This piece carries a four-axis robot arm on its pedestal. Datum: shoulder axis at pedestal level, x forward, z up, in mm.

- Pedestal: four M16 on a 200 square about the axis; two 10 mm dowels at x −122, y ±108.
- Shoulder drive: flange Ø189 × 17 with its top at z 252 and a Ø148 neck below it, twelve M8 on Ø174. Its motor, 100 square, hangs down to z 59 and must come out downward.
- The link above z 254 has a rear end of R108 and swings ±135°.
- A cable bridge stands behind the link at z 433: three M8 at (−172, 0) and (−217, ±29), dowels at (−200, ±29). A 24 mm harness rises at x −200.
- Connector plate, 90 × 264, at the rear: centre 251.6 behind the axis at z 171, leaning forward 4.6°.
- Tilting moment 2,090 N m working, 4,050 in a stall; torque 1,230 N m.
- IP54. 400 a year.

The piece must join a stiff column, a closed cable way and a high post behind a swinging link. As one casting it needs no sealed joints between them. I choose sand-cast iron: stiff, cheap at 400 a year, and able to form the hollow with cores.

- The column tapers from Ø225 to Ø206, with 9 mm walls. The rear box and post grow out of it.
- The post's rounded front edge lies at least 157 mm behind the axis and its flanks open at 43° each side, which lets the link swing.
- The foot is 255 × 240 × 28 and relieved by 6 mm, so it stands on four pads. In a stall each of two bolts holds 4,050 / (2 × 0.22) = 9,200 N, little for an M16.
- The drive sits on a ring 23 mm thick, tapped through.
- A Ø174 opening below lets the motor out. With the openings at top, post and rear it also supports and clears the core.

Seats, foot and post top are milled; the rest is painted.

CAD program (build123d, mm):

```python
"""Base."""

from math import acos, atan2, cos, degrees, dist, pi, radians, sin, tan
from typing import NamedTuple
from build123d import *

PITCH = {3: 0.5, 4: 0.7, 5: 0.8, 6: 1, 8: 1.25, 10: 1.5, 12: 1, 16: 1}  # M12 and M16 are the fine threads of fittings and sockets
DRAFT = tan(radians(1.5))
CAST_STOCK, CAST_R = 3, 3
LEAD_IN, DRILL_POINT = 0.5, 0.3
FOOT_FRONT, FOOT_BACK, FOOT_HALF, FOOT_H, FOOT_CORNER = 120, 135, 120, 28, 8
RELIEF_HALF, RELIEF_H = 58, 6
FLOOR_BOLTS, SPOT_FACE = 200, (29, 1)  # square of four M16, with ISO 7092 washers
COLUMN_R, COLUMN_TAPER = 112.5, 0.042
BOX_BACK, BOX_LEAN = 262, 0.08  # the folded outer arm passes 4 mm behind the bridge
BOX_HALF, BOX_TAPER = 56, 0.026
BASE_WALL = 9
BASE_TOP_Z, SILL_Z, BASE_RING_Z = 252, 251, 212
POST_TOP_Z, POST_FLANGE = 433, 22
POST_PROW, POST_FLANK = 150, 43  # the post's prow stands so far behind the axis; its flanks open by this angle
POST_WAY_X, POST_WAY_D = -200, 36
POST_PAD, POST_PAD_X, POST_PAD_Z = (64, 44), -196, 262  # carries the harness's clip and the earth screw
POST_CLIP_Z, POST_EARTH = 274, (19, -14)
BASE_OPENING_D, BASE_COVER_D, BASE_COVER_Z = 174, 204, 13
PANEL_Z = 171
PANEL_W = 90
PANEL_H = 264
PANEL_OPENING, PANEL_FRAME = (62, 238), 14
LIFTING_BOSS_Z, LIFTING_BOSS_Y = 224, 107.5
GREASE_PORT_Z = 243
TICK_L, TICK_DEPTH = 11, 1.2  # zero marks on both sides of the seam between column and arm
CLIP_BAND = 3


class Clip(NamedTuple):
    """A rubber-lined P-clip: its bore when shut, and how far its screw stands from the bore's middle."""
    bore: float
    hole: float

    @property
    def rise(self):
        return self.bore / 2 + CLIP_BAND


class Servo(NamedTuple):
    frame: float
    pilot: float
    pcd: float
    screw: int
    flange: float
    shaft: float
    stator: float
    brake: float
    encoder: float
    leads: bool = False  # flying leads from glands, in place of sockets


class Reducer(NamedTuple):
    motor: Servo
    ratio: int
    pilot: float
    flange_d: float
    flange: float
    pcd: float
    body_d: float
    length: float
    output_d: float
    output_pcd: float
    output_screws: int
    adapter_d: float
    adapter_flange: float
    adapter: float
    motor_turn: float


class Plug(NamedTuple):
    """A screw plug with a hexagon socket, and an O-ring in the cone under its head."""
    thread: int
    pitch: float
    length: float
    head: float
    high: float
    socket: float


CABLE_CLIP = Clip(23, 21)
SHOULDER_SERVO = Servo(100, 95, 115, 8, 10, 55, 125, 0, 30, True)
SHOULDER_GEAR = Reducer(SHOULDER_SERVO, 81, 146, 189, 22, 174, 160, 68, 130, 104, 12, 148, 17, 38, 180)
SMALL_PLUG = Plug(10, 1, 6, 14, 3, 5)
ON_TOP = (Align.CENTER, Align.CENTER, Align.MIN)
BELOW = (Align.CENTER, Align.CENTER, Align.MAX)
FLIP = Rot(180, 0, 0)


def circle_of(count, pcd, first=0.0, about=(0, 0)):
    return [(about[0] + pcd / 2 * cos(radians(first + 360 * k / count)), about[1] + pcd / 2 * sin(radians(first + 360 * k / count))) for k in range(count)]


def both_sides(points):
    """The points on the right, then their mirror images back along the left."""
    return [(x, -y, *rest) for x, y, *rest in points] + list(points)[::-1]


def corners_of(x, y, about=(0, 0)):
    return [(about[0] + i * x, about[1] + j * y) for i, j in ((1, 1), (-1, 1), (-1, -1), (1, -1))]


def from_above(points, z, frame=Location()):
    return [frame * Pos(x, y, z) for x, y in points]


def from_below(points, z, frame=Location()):
    return [frame * Pos(x, y, z) * FLIP for x, y in points]


def facing(x, y, z, angle):
    """A place on an upright wall, its z pointing outward at this angle in plan and its y up."""
    return Pos(x, y, z) * Rot(0, 0, angle + 90) * Rot(90, 0, 0)


def lifted(places, height):
    return [place * Pos(0, 0, height) for place in places]


class Holes(NamedTuple):
    """Like holes. kind: drill, tap, ream, sink (flat floor), pocket (milled round) or bore (H7). Each place is a mouth, its z pointing out of the metal."""
    name: str
    kind: str
    d: float
    depth: float
    places: list
    through: bool = False
    pointed: bool = False
    fine: float = 0

    @property
    def pitch(self):
        return self.fine or PITCH[self.d]

    @property
    def tap_drill(self):
        return round(self.d - self.pitch, 1)


def plug_holes(name, plug, places, depth, through=False):
    """A conical seat that sinks a screw plug's head, and its thread."""
    return [Holes(f"seat of {name}", "drill", plug.head + 1, plug.high, places, pointed=True), Holes(name, "tap", plug.thread, depth, lifted(places, -plug.high), through, fine=plug.pitch)]


def cut_holes(*groups):
    for holes in groups:
        with Locations(*holes.places):
            Cylinder(holes.d / 2, holes.depth + holes.through, align=BELOW, mode=Mode.SUBTRACT)
            if holes.kind == "tap" and not holes.through:
                Cylinder(holes.tap_drill / 2, holes.depth + 2 * holes.pitch, align=BELOW, mode=Mode.SUBTRACT)
            if holes.pointed:
                with Locations((0, 0, -holes.depth)):
                    Cone(0, holes.d / 2, DRILL_POINT * holes.d, align=BELOW, mode=Mode.SUBTRACT)
            if holes.kind in ("bore", "ream"):
                Cone(holes.d / 2 - LEAD_IN, holes.d / 2 + LEAD_IN, 2 * LEAD_IN, align=BELOW, mode=Mode.SUBTRACT)


def level(z):
    return Plane.XY.offset(z)


def outline(corners, plane=Plane.XY):
    """A flat outline through corners (x, y) or (x, y, radius)."""
    area = sum(a[0] * b[1] - b[0] * a[1] for a, b in zip(corners, [*corners[1:], corners[0]]))
    with BuildSketch(plane) as sketch:
        Polygon(*[corner[:2] for corner in (corners if area > 0 else corners[::-1])], align=None)
        for x, y, *radius in corners:
            if radius and radius[0]:
                fillet(sketch.vertices().sort_by_distance((x, y, 0))[0], radius[0])
    return sketch.sketch


def oblong(length, width, radius, plane=Plane.XY, about=(0, 0)):
    return outline([(x, y, radius) for x, y in corners_of(length / 2, width / 2, about)], plane)


def wrapped(circles, plane=Plane.XY):
    """The outline of a band drawn round circles (x, y, r), which are given anticlockwise."""
    ways = [atan2(b[1] - a[1], b[0] - a[0]) - acos((a[2] - b[2]) / dist(a[:2], b[:2])) for a, b in zip(circles, [*circles[1:], circles[0]])]
    rim = lambda c, way: (c[0] + c[2] * cos(way), c[1] + c[2] * sin(way))
    with BuildSketch(plane) as sketch:
        with BuildLine():
            for k, circle in enumerate(circles):
                sweep = (ways[k] - ways[k - 1]) % (2 * pi)
                ThreePointArc(rim(circle, ways[k - 1]), rim(circle, ways[k] - sweep / 2), rim(circle, ways[k]))
                Line(rim(circle, ways[k]), rim(circles[(k + 1) % len(circles)], ways[k]))
        make_face()
    return sketch.sketch


def keyhole(r, tail, half, z, corner=8):
    """Round about the axis, with a tapering tail that ends square at x = tail."""
    way = 1 if tail > 0 else -1
    x, y = tail - way * corner, way * (half - 0.8 * corner)
    return wrapped([(0, 0, r), (x, -y, corner), (x, y, corner)], level(z))


def boss(x, y, d, foot_z, top_z, mode=Mode.ADD):
    """A drafted boss, or a cored hole, of diameter d at top_z; it hangs if top_z lies under foot_z."""
    height = abs(top_z - foot_z)
    with Locations(Pos(x, y, foot_z) * (Location() if top_z > foot_z else FLIP)):
        Cone(d / 2 + DRAFT * height, d / 2, height, align=ON_TOP, mode=mode)


def disc(d, z0, z1, mode=Mode.ADD, at=(0, 0)):
    with Locations((*at, min(z0, z1))):
        Cylinder(d / 2, abs(z1 - z0), align=ON_TOP, mode=mode)


def ticks(r, z, lean, way):
    """V-shaped zero marks in both sides of a round wall, from the height z up (way 1) or down (-1) and out of its end."""
    for side in (1, -1):
        place = facing(0, side * r, z, side * 90) * Rot(-lean, 0, 0) * Rot(-90 * way, 0, 0)
        extrude(outline([(0, way * TICK_DEPTH), (-2 * TICK_DEPTH, -way * TICK_DEPTH), (2 * TICK_DEPTH, -way * TICK_DEPTH)], Plane(place)), TICK_L + 2 * CAST_STOCK, mode=Mode.SUBTRACT)


def flat_edges(part, z):
    return [edge for edge in part.edges() if abs(edge.bounding_box().min.Z - z) < 0.01 and abs(edge.bounding_box().max.Z - z) < 0.01]


def hull_sizes(z):
    rise = z - FOOT_H
    return COLUMN_R - COLUMN_TAPER * rise, BOX_BACK - BOX_LEAN * rise, BOX_HALF - BOX_TAPER * rise


def hull(z, inset=0.0, like=None):
    """Column and rear box in plan; post and bridge carry the same outline on."""
    r, back, half = hull_sizes(like or z)
    return keyhole(r - inset, inset - back, half - 1.2 * inset, z)


def window_plan(prow, flank, z, way=-1):
    """All that lies before a post's two flanks, between which the link swings."""
    reach = 140
    behind = prow + reach / tan(radians(flank))
    return outline([(way * prow, 0, 16), (way * behind, reach), (-way * reach, reach), (-way * reach, -reach), (way * behind, -reach)], level(z))


def window(prow, flank, z0, z1, way=-1, radius=12):
    """The room before a post, rounded where it meets the sill at z0 and drafted toward z1."""
    with BuildPart() as room:
        extrude(window_plan(prow, flank, z0, way), abs(z1 - z0), dir=(0, 0, 1 if z1 > z0 else -1), taper=-1.1)
        fillet([edge for edge in flat_edges(room, z0) if way * edge.center().X > prow - 1 and abs(edge.center().Y) < 130], radius)
    return room.part


def scallop(inset=0.0):
    """Room for a spanner over a rear floor bolt."""
    with BuildPart() as room:
        loft([outline([(-122 - inset, y - inset, 6), (-74 + inset, y + 15 - inset, 6), (-74 + inset, 130), (-122 - inset, 130)], level(z))
              for z, y in ((FOOT_H, 72), (200, 82))], ruled=True)
        mirror(about=Plane.XZ)
    return room.part


def foot_plan(z):
    inset, cut = DRAFT * (FOOT_H - z), FOOT_CORNER
    front, back, half = FOOT_FRONT - inset, inset - FOOT_BACK, FOOT_HALF - inset
    return outline(both_sides([(back, half - cut), (back + cut, half), (front - cut, half), (front + CAST_STOCK, half - cut - CAST_STOCK)]), level(z))


PANEL_LEAN = degrees(atan2(BOX_LEAN, 1))
PANEL = facing(-hull_sizes(PANEL_Z)[1], 0, PANEL_Z, 180) * Rot(-PANEL_LEAN, 0, 0) * Pos(0, 0, 1)
PANEL_SCREWS = [(i * 38, j * 41.5) for i in (-1, 1) for j in (-3, -1, 1, 3)]
POST_SCREWS = [(-172, 0), (-217, 29), (-217, -29)]
POST_DOWELS = [(POST_WAY_X, 29), (POST_WAY_X, -29)]
POST_PAD_FACE = facing(POST_PAD_X, 0, POST_PAD_Z, 180)


def case_bolts(gear):
    """Of sixteen holes in a reducer's case, four hold it to its adapter and twelve to the casting."""
    holes = circle_of(16, gear.pcd, 11.25)
    return holes[::4], [hole for k, hole in enumerate(holes) if k % 4]


def adapter_dowel(gear):
    """Clocks an adapter, and with it its grease way and its motor's leads."""
    return [(2 - gear.pcd / 2, 0)]


BASE_SEAT_Z = BASE_TOP_Z - SHOULDER_GEAR.adapter_flange
BASE_FLOOR_HOLES = Holes("floor bolts", "drill", 18, FOOT_H, from_below(corners_of(FLOOR_BOLTS / 2, FLOOR_BOLTS / 2), 0), True)
BASE_SPOT_FACES = Holes("seats of the floor bolts", "sink", *SPOT_FACE, from_above(corners_of(FLOOR_BOLTS / 2, FLOOR_BOLTS / 2), FOOT_H))
BASE_FLOOR_DOWELS = Holes("floor dowels", "ream", 10, FOOT_H, from_below([(-122, 108), (-122, -108)], 0), True)
BASE_COVER_SEAT = Holes("cover recess", "pocket", BASE_COVER_D + 2, BASE_COVER_Z, from_below([(0, 0)], 0))
BASE_COVER_SCREWS = circle_of(6, 190)
BASE_COVER_TAPS = Holes("cover screws", "tap", 4, 10, from_below(BASE_COVER_SCREWS, BASE_COVER_Z))
BASE_ADAPTER_SEAT = Holes("adapter seat", "bore", SHOULDER_GEAR.flange_d, SHOULDER_GEAR.adapter_flange, from_above([(0, 0)], BASE_TOP_Z))
BASE_MOTOR_WAY = Holes("motor way", "pocket", SHOULDER_GEAR.adapter_d + 2, BASE_SEAT_Z - BASE_RING_Z, from_above([(0, 0)], BASE_SEAT_Z), True)
BASE_CASE_TAPS = Holes("reducer bolts", "tap", 8, BASE_SEAT_Z - BASE_RING_Z, from_above(case_bolts(SHOULDER_GEAR)[1], BASE_SEAT_Z), True)
BASE_ADAPTER_DOWEL = Holes("adapter dowel", "ream", 6, 9, from_above(adapter_dowel(SHOULDER_GEAR), BASE_SEAT_Z))
BASE_POST_TAPS = Holes("bridge screws", "tap", 8, 14, from_above(POST_SCREWS, POST_TOP_Z))
BASE_POST_DOWELS = Holes("bridge dowels", "ream", 6, 9, from_above(POST_DOWELS, POST_TOP_Z))
BASE_PANEL_TAPS = Holes("panel screws", "tap", 4, 9, from_above(PANEL_SCREWS, 0, PANEL))
BASE_CLIP_TAP = Holes("clip screw", "tap", 5, 10, from_above([(CABLE_CLIP.hole, POST_CLIP_Z - POST_PAD_Z)], 0, POST_PAD_FACE))
BASE_EARTH_TAP = Holes("earth screw", "tap", 5, 11, from_above([POST_EARTH], 0, POST_PAD_FACE))
BASE_LIFTING_TAPS = Holes("lifting screws", "tap", 8, 11, [facing(x, side * LIFTING_BOSS_Y, LIFTING_BOSS_Z, side * 90) for x in (-26, 26) for side in (-1, 1)])
BASE_PLUG = plug_holes("way to the grease nipple", SMALL_PLUG, [facing(104, 0, GREASE_PORT_Z, 0)], 7, True)
BASE_HOLES = [BASE_FLOOR_HOLES, BASE_SPOT_FACES, BASE_FLOOR_DOWELS, BASE_COVER_SEAT, BASE_COVER_TAPS, BASE_ADAPTER_SEAT, BASE_MOTOR_WAY, BASE_CASE_TAPS,
              BASE_ADAPTER_DOWEL, BASE_POST_TAPS, BASE_POST_DOWELS, BASE_PANEL_TAPS, BASE_CLIP_TAP, BASE_EARTH_TAP, BASE_LIFTING_TAPS, *BASE_PLUG]


def base_skin(stock=0.0):
    with BuildPart() as base:
        # Column, rear box and post
        loft([hull(FOOT_H), hull(POST_TOP_Z + stock)], ruled=True)
        add(window(POST_PROW, POST_FLANK, SILL_Z, POST_TOP_Z + 10), mode=Mode.SUBTRACT)
        boss(0, 0, 2 * hull_sizes(BASE_TOP_Z + stock)[0] - 0.6, SILL_Z - 1, BASE_TOP_Z + stock)
        add(scallop(), mode=Mode.SUBTRACT)
        ticks(hull_sizes(BASE_TOP_Z - TICK_L)[0], BASE_TOP_Z - TICK_L, degrees(atan2(COLUMN_TAPER, 1)), 1)
        # Foot on four pads
        loft([foot_plan(-stock), foot_plan(FOOT_H)], ruled=True)
        fillet([edge for edge in flat_edges(base, FOOT_H) if edge.geom_type != GeomType.LINE and edge.center().X > 0 and edge.length > 300], CAST_R)
        for plane in (Plane.XZ, Plane.YZ):
            extrude(outline(both_sides([(RELIEF_H, RELIEF_HALF - 2, 4), (-10, RELIEF_HALF + 3)]), Plane((0, 0, 0), (0, 0, 1), plane.z_dir)), 140, both=True, mode=Mode.SUBTRACT)
        # Bosses for the lifting gear, and the pad for the connector plate, which stays as cast
        for side in (1, -1):
            with BuildSketch(Plane(facing(0, side * LIFTING_BOSS_Y, LIFTING_BOSS_Z, side * 90))):
                SlotOverall(78, 25)
            extrude(amount=-14)
        extrude(oblong(PANEL_W, PANEL_H, 6, Plane(PANEL)), -5)
    return base.part


def base_room(prints=0.0):
    """The hollow of the base and its four openings, which reach so far beyond the casting."""
    with BuildPart() as post:
        loft([hull(SILL_Z - 20, BASE_WALL + 1), hull(POST_TOP_Z - POST_FLANGE, BASE_WALL + 1)], ruled=True)
        extrude(window_plan(POST_PROW + 15, POST_FLANK, SILL_Z - 30), 200, mode=Mode.SUBTRACT)
    with BuildPart() as room:
        loft([hull(FOOT_H + BASE_WALL, BASE_WALL), hull(SILL_Z - BASE_WALL, BASE_WALL)], ruled=True)
        fillet(flat_edges(room, FOOT_H + BASE_WALL), CAST_R)
        add(scallop(BASE_WALL), mode=Mode.SUBTRACT)
        disc(2 * hull_sizes(BASE_TOP_Z)[0], BASE_RING_Z, BASE_TOP_Z, Mode.SUBTRACT)
        add(post.part)
        extrude(oblong(*POST_PAD, 4, Plane(POST_PAD_FACE)), -28, mode=Mode.SUBTRACT)
        extrude(oblong(PANEL_W + 4, PANEL_H + 4, 8, Plane(PANEL)), -PANEL_FRAME, mode=Mode.SUBTRACT)
        boss(0, 0, BASE_OPENING_D - 2 * DRAFT * prints, FOOT_H + BASE_WALL + 1, -1 - prints)
        boss(0, 0, SHOULDER_GEAR.adapter_d - 2 * CAST_STOCK - 2 * DRAFT * prints, BASE_RING_Z - 1, BASE_TOP_Z + 1 + prints)
        boss(POST_WAY_X, 0, POST_WAY_D - 2 * DRAFT * prints, POST_TOP_Z - POST_FLANGE - 1, POST_TOP_Z + 1 + prints)
        extrude(oblong(*PANEL_OPENING, 8, Plane(PANEL).offset(1 + prints)), -prints - PANEL_FRAME - 2)
    return room.part


with BuildPart() as base:
    add(base_skin())
    add(base_room(), mode=Mode.SUBTRACT)
    # The foot's front is a reference edge
    with Locations((FOOT_FRONT, 0, 0)):
        Box(10, 2 * FOOT_HALF, 2 * FOOT_H + 2, align=(Align.MIN, Align.CENTER, Align.CENTER), mode=Mode.SUBTRACT)
    cut_holes(*BASE_HOLES)

result = base.part
```
